- The shaft carries a servo motor's rotor, brake disc and encoder magnet, and drives a wave generator or a belt pulley.
- Positions are from the motor's front face, positive toward the encoder:
  - driven hub: bore 11, seated at −2, reaching forward, with a 4 × 4 × 10 key and an M4 end screw
  - seal lip on 12 mm, between 0 and 7
  - bearing 12 × 24 × 6 at 8.5 to 14.5; this one locates the shaft
  - rotor: bore 33, 18 to 32, bonded
  - bearing 10 × 19 × 5 at 37 to 42, its inner ring bonded to the shaft
  - brake disc: bore 8, 44 to 54, with a 2 × 2 × 6 key
  - magnet 4 × 2, diametrally magnetised, its face at 75.7
- The front bearing is already in the housing when the shaft goes in from behind.
- Peak torque 1.4 N·m, brake 1 N·m, up to 4500 rpm.
- 300 a year.

The shaft enters from behind, so its diameters fall from the rotor's collar toward both ends. I turn it from stainless 303. That steel is practically non-magnetic, so it does not short the field of the magnet in its tail.

- The nose is 11 mm with an M4 thread in its end. The step to 12 mm at −2 is the driven hub's seat.
- From 7.5 on, the 12 mm journal is a light press fit in the front bearing, and a 15 mm shoulder stops it at 14.5. From −2 to 7 it is 11.98 mm, and a short cone joins the two.
- A 35 mm collar sets the rotor at 18. The seat behind it is 0.04 mm under the rotor's bore, for the bond.
- At the rear bearing the step stops 0.2 mm short, so only the front bearing locates the shaft. The journal is 0.02 mm under the bore, and retaining compound keeps the ring from creeping on it.
- The 8 mm tail takes the brake disc and ends in a flat-bottomed seat for the magnet.

At the nose key the load is 1.4 N·m / 5.5 mm = 255 N, which is light for a 4 mm key. Both keyways lie on the same side and are milled in one set-up.

The seal's track is hard-chromed. At 4500 rpm the lip runs at 2.8 m/s, and bare 303 is far softer than the 45 HRC its track should have and cannot be hardened by heat, so the lip would wear a groove and let grease past. The journal is turned down to 11.88 mm from 0 to 7, hard-chromed there, and plunge-ground to 11.98 mm at Ra 0.2 to 0.8 µm, which leaves 0.05 mm of chrome. The track must pass through the front bearing when the shaft goes in; at 0.02 mm under the bore it slides through, where a full 12 mm could be scored. The model below has the finished size, with the recess filled by the chrome.

CAD program (CadQuery, mm):

```python
"""Large shaft."""

import math
import cadquery as cq

PITCH = {2: 0.4, 2.5: 0.45, 3: 0.5, 4: 0.7, 5: 0.8, 6: 1}  # ISO metric coarse
TIGHT = 0.01
SLIP = 0.04  # play of a pilot, off the shaft; also the bond line of stators and rotors
SNUG, END_PLAY = 0.02, 0.2  # a journal or pilot (g6) slides into its bearing, hub or bore; one bearing locates the shaft, and the other stands clear of its shoulder
LEAD = 0.3  # lead-in chamfer

STATOR_BORE = 33
BRAKE_LENGTH = 29
REAR_Z, BRAKE_Z = 37, 44
LARGE_NOSE = -2
MAGNET_OUT = 2.7
LARGE_TAIL = BRAKE_Z + BRAKE_LENGTH + MAGNET_OUT
LARGE_TIP = LARGE_NOSE - 15
TRACK_END = 7  # the seal's track, from 0 to here, is turned to 11.88, hard-chromed and plunge-ground to 12 - SNUG, so that it slides through the front bearing
LARGE_SHAFT = [(0, LARGE_TIP), (11 - SNUG, LARGE_TIP, LEAD), (11 - SNUG, LARGE_NOSE), (12 - SNUG, LARGE_NOSE, 0.2), (12 - SNUG, TRACK_END), (12 + TIGHT, TRACK_END + 0.5), (12 + TIGHT, 14.5), (15, 14.5), (15, 16), (35, 16, LEAD), (35, 18), (STATOR_BORE - SLIP, 18),
               (STATOR_BORE - SLIP, 32, 0.5), (12.5, 32), (12.5, REAR_Z - END_PLAY), (10 - SNUG, REAR_Z - END_PLAY), (10 - SNUG, BRAKE_Z - 0.5, LEAD),
               (8 - SNUG, BRAKE_Z - 0.5), (8 - SNUG, LARGE_TAIL, LEAD), (0, LARGE_TAIL)]
NOSE_KEY = dict(w=4, length=10, z=LARGE_NOSE - 7.5, floor=3)  # DIN 6885 A; floor: the keyway's, from the axis
LARGE_KEY = dict(w=2, length=6, z=BRAKE_Z + 5, floor=2.8)
MAGNET_D, MAGNET_T = 4, 2


def lathe_points(profile):
    """(radius, z) round a profile of (diameter, z) or (diameter, z, chamfer) corners."""
    spots, points = [cq.Vector(p[0] / 2, p[1]) for p in profile], []
    for k, corner in enumerate(profile):
        near = (spots[k - 1], spots[(k + 1) % len(spots)])
        points += [spots[k] + (n - spots[k]).normalized() * corner[2] for n in near] if len(corner) > 2 else [spots[k]]
    return [(p.x, p.y) for p in points]


def turn(profile):
    return cq.Workplane("XZ").polyline(lathe_points(profile)).close().revolve(360, (0, 0), (0, 1))


def keyway(w, length, z, floor):
    return cq.Workplane("YZ", origin=(floor, 0, z)).slot2D(length, w, 90).extrude(w)


def tapped(m, z, depth):
    """Threads are plain at the major diameter; a blind hole ends in its drill's point."""
    core, deep = m - PITCH[m], depth + 2 * PITCH[m]
    point = core / 2 * math.tan(math.radians(20))
    return turn([(0, z), (m, z), (m, z + depth), (core, z + depth), (core, z + deep), (0, z + deep + point)])


magnet_seat = cq.Workplane("XY", origin=(0, 0, LARGE_TAIL)).circle((MAGNET_D + 0.05) / 2).extrude(-MAGNET_T)

result = (
    turn(LARGE_SHAFT)
    .cut(keyway(**NOSE_KEY))
    .cut(keyway(**LARGE_KEY))
    .cut(magnet_seat)
    .cut(tapped(4, LARGE_TIP, 8))
)
```
